- The knob by which a spindle's drawbar pulls a tool holder into its taper.
- Datum: the holder's small end face, 12.6 mm across, with an M8 thread 14 mm deep.
- Four gripper fingers close to 6.25 mm at 8.4 to 8.9 mm behind that face. From there their hooks open at 45° to 8.7 mm at 10.1 mm.
- For release the fingers move 4 mm forward, their front to 3.2 mm behind the face, and spread to about 9.2 mm at the hooks.
- The drawbar's 6 mm nose, with a 2 mm air hole and a 0.5 mm chamfer, then comes to 13.6 mm. It must knock the holder 0.4 mm out of its taper.
- The shaft's bore around all this is 13 mm at its narrowest.
- Pull 1,300 N; push up to 1.6 kN if the taper sticks. One million changes.
- Yearly need: 1,500.

Hooks slide over this knob and a steel nose strikes its end a million times, so I turn it from 20MnCr5 and case-harden it: a hard skin on a tough core.

The 45° flank matches the hooks and reaches the full 8.5 mm at 10 mm from the seat. The spread fingers pass that knob with about 0.35 mm a side. The neck is 6 mm, just inside the closed fingers, and carries 1,300 / 28.3 = 46 MPa.

Overall the stud stands 14 mm out of the holder. The drawbar's nose stops at 13.6 mm, so the last 0.4 mm of its travel pushes the holder free. The end tapers back to 6 mm, which helps it into the fingers. At 1.6 kN the nose presses on about 16.5 mm², or 97 MPa.

The 11 mm collar seats on the holder and has flats 9 mm apart for a spanner. It is 2.5 mm thick, 0.7 mm short of the open fingers. A short cone eases the step from collar to neck.

CAD program (OpenSCAD, mm):

```openscad
// Pull stud. Its origin is the face that seats on the holder.

$fn = 96;
eps = 0.01;

LEAD_IN = 1.5;
M8 = [8, 1.25];
RELIEF = 2.5;
STUD_THREAD_L = 12;
STUD_L = 14;
STUD_GRIP = 10;
NECK_D = 6;
KNOB_D = 8.5;
STUD_D = 11;
STUD_COLLAR = 2.5;
STUD_FLATS = 9;
THREAD_CHAMFER = 0.8;

// Diameter of the relief behind an outside thread.
function root(thread) = thread[0] - 1.4 * thread[1];

// Revolves rows of [diameter, z] or [diameter, from, to].
module turned(rows) {
    points = [for (row = rows) for (i = [1 : len(row) - 1]) [row[0] / 2, row[i]]];
    rotate_extrude()
        polygon(concat([[0, points[0][1]]], points, [[0, points[len(points) - 1][1]]]));
}

module flats(across, start, end) {
    for (side = [1, -1])
        translate([side * across, 0, (start + end) / 2])
            cube([across, 2 * across, end - start + 2 * eps], center = true);
}

difference() {
    turned([
        [M8[0] - 2 * THREAD_CHAMFER, -STUD_THREAD_L],
        [M8[0], -STUD_THREAD_L + THREAD_CHAMFER, -RELIEF],
        [root(M8), -RELIEF, 0],
        [STUD_D, 0, STUD_COLLAR],
        [NECK_D + LEAD_IN, STUD_COLLAR],
        [NECK_D, STUD_COLLAR + LEAD_IN, STUD_GRIP - (KNOB_D - NECK_D) / 2],
        [KNOB_D, STUD_GRIP, STUD_L - 2],
        [NECK_D, STUD_L]
    ]);
    flats(STUD_FLATS, 0, STUD_COLLAR);
}
```
